The cart of our drain machine needs something for its two wheels to run on, 2,000 sets a year. Measure x from the machine's centre plane; both sides are alike.

Each side has two 3 mm steel cheeks, at x = 139.4 to 142.4 and 167.6 to 170.6, with 12.8 mm holes in line. The bought wheel is 178 mm in diameter and 38 mm wide, with a plain 12.4 mm bore for a 12 mm axle and a hub 35 mm long. A 2.5 mm thick M12 washer goes on each side of the hub. The tread's middle lies at x = 192.6.

Each wheel carries 175 N; allow three times that when the cart drops off a kerb. Expect water and grit. The machine may be no wider than 500 mm, and a wheel must come off with simple hand tools.

One straight 12 mm rod through all four cheeks serves both wheels and needs no welding. It is S235 bright bar, sawn, faced and zinc plated.

The load off a kerb, 525 N, acts 22 mm outside the outer cheek. That is 11.6 N m, or 68 MPa in a 12 mm rod, well below the steel's 235.

E-clips keep the wheels on. Their grooves are 9 mm in diameter and 1.15 mm wide, with inner edges at x = 211.6. From the cheek at 170.6 that leaves 41 mm for a stack of 40 mm, so the wheel turns freely with 1 mm of float. The grooves lie outside the wheels, where the rod no longer bends. About 5 mm of full diameter remains beyond each one to back up the clip. The length is then 436 mm, with 0.5 mm chamfers for threading it through the cheeks.

The model, in OpenSCAD:

```openscad
// Axle, along z: the brief's x, from the machine's centre plane at z = 0.

$fn = 96;

SIDE_X = 155;
AXLE_D = 12;
AXLE_L = 436;
AXLE_CHAMFER = 0.5;
BRACKET_T = 3;
BRACKET_GAP = 25.2;
WHEEL_W = 38;
WHEEL_X = SIDE_X + BRACKET_GAP / 2 + BRACKET_T + 3 + WHEEL_W / 2;
// DIN 6799 9
CLIP_X = WHEEL_X + WHEEL_W / 2;
CLIP_GROOVE = 9;
CLIP_SLOT = 1.15;

eps = 0.01;

module ring(d, bore, length) {
    difference() {
        cylinder(d = d, h = length);
        translate([0, 0, -eps])
            cylinder(d = bore, h = length + 2 * eps);
    }
}

module chamfered_rod(d, length, c) {
    rotate_extrude()
        polygon([
            [0, -length / 2],
            [d / 2 - c, -length / 2],
            [d / 2, -length / 2 + c],
            [d / 2, length / 2 - c],
            [d / 2 - c, length / 2],
            [0, length / 2]
        ]);
}

module axle() {
    difference() {
        chamfered_rod(AXLE_D, AXLE_L, AXLE_CHAMFER);
        for (z = [-CLIP_X - CLIP_SLOT, CLIP_X])
            translate([0, 0, z])
                ring(AXLE_D + 1, CLIP_GROOVE, CLIP_SLOT);
    }
}

axle();
```
